A small humanoid braces itself on flat forearms instead of hands. This part is the outer end of that forearm, the same for left and right; 10 a year.

The forearm's blade is 15 mm thick and 32 mm wide, with its long edges rounded to 4 mm. It ends in a half-thick tongue with a flat face on the blade's mid-plane. Measure from the elbow end of that face: the flat runs from 0 to 28 mm. At 0 the blade's shoulder slopes back by 1.5 mm to the surface, and at 28 the tongue's end slopes on by 1.5 mm. Your part completes the blade there and is never removed again.

It must end 70 to 85 mm from the datum. Take the robot's whole weight, 160 N, across the flat at the very end. It touches floors, mats and people.

Since the tip is never removed, I do without a joint: forearm and tip are one print, 15 mm thick throughout. I draw the tip to meet the forearm's stepped face without a gap, and ask the forearm's designer to merge this solid with the left and the right forearm before printing. That makes each forearm 48 mm longer, about 200 mm in all, which common powder printers hold.

The tip ends 77 mm from the datum. With 160 N there, the blade sees 160 × 77 = 12 320 N mm at the datum, about 11 MPa. PA12 breaks near 48 MPa, so it holds the robot's weight more than four times over. A separate tip, glued to the tongue, would leave the tongue's half-thick root to bear the same moment alone, at about 44 MPa: less than a tenth in reserve, and the root's sharp inner corner would use that up. A hard landing must still be tested.

The rest follows the blade: 15 × 32 mm with 4 mm edges. I round the end's corners to 11 mm, so that it neither digs into a mat nor hurts anyone.

Forearm and tip are printed together from nylon powder, with the blade lying flat. With no left or right features, one shape fits both arms.

The part in CadQuery (millimetres):

```python
"""Paddle tip."""

import cadquery as cq

FOREARM_L = 194
FOREARM_WRIST = 92
PADDLE_T, PADDLE_W, PADDLE_EDGE, PADDLE_END, LAP = 15, 32, 4, 11, (114, 148)


def paddle(gap):
    """The flat blade on one side of its stepped lap."""
    start, end = LAP
    step = [(-PADDLE_T, -start + gap), (gap, -start - 3 + gap), (gap, -end + 3 + gap), (PADDLE_T, -end + gap)]
    far = -FOREARM_L - 1
    blade = (
        cq.Workplane("XY", origin=(0, 0, -FOREARM_L))
        .box(PADDLE_T, PADDLE_W, FOREARM_L - FOREARM_WRIST, centered=(True, True, False))
        .edges("|X and <Z")
        .fillet(PADDLE_END)
        .faces("<X or >X")
        .edges("not >Z")
        .fillet(PADDLE_EDGE)
    )
    side = (
        cq.Workplane("XZ")
        .polyline(step + [(PADDLE_T, far), (-PADDLE_T, far)])
        .close()
        .extrude(PADDLE_W, both=True)
    )
    return blade.intersect(side)


def make_paddle_tip():
    """The end of the blade, merged with the forearm into one print. It points toward -z; the datum, the elbow end of the forearm's flat face, is at x = 0, z = -117."""
    return paddle(0)  # no gap: its stepped face meets the forearm's, so that the two merge


result = make_paddle_tip()
```
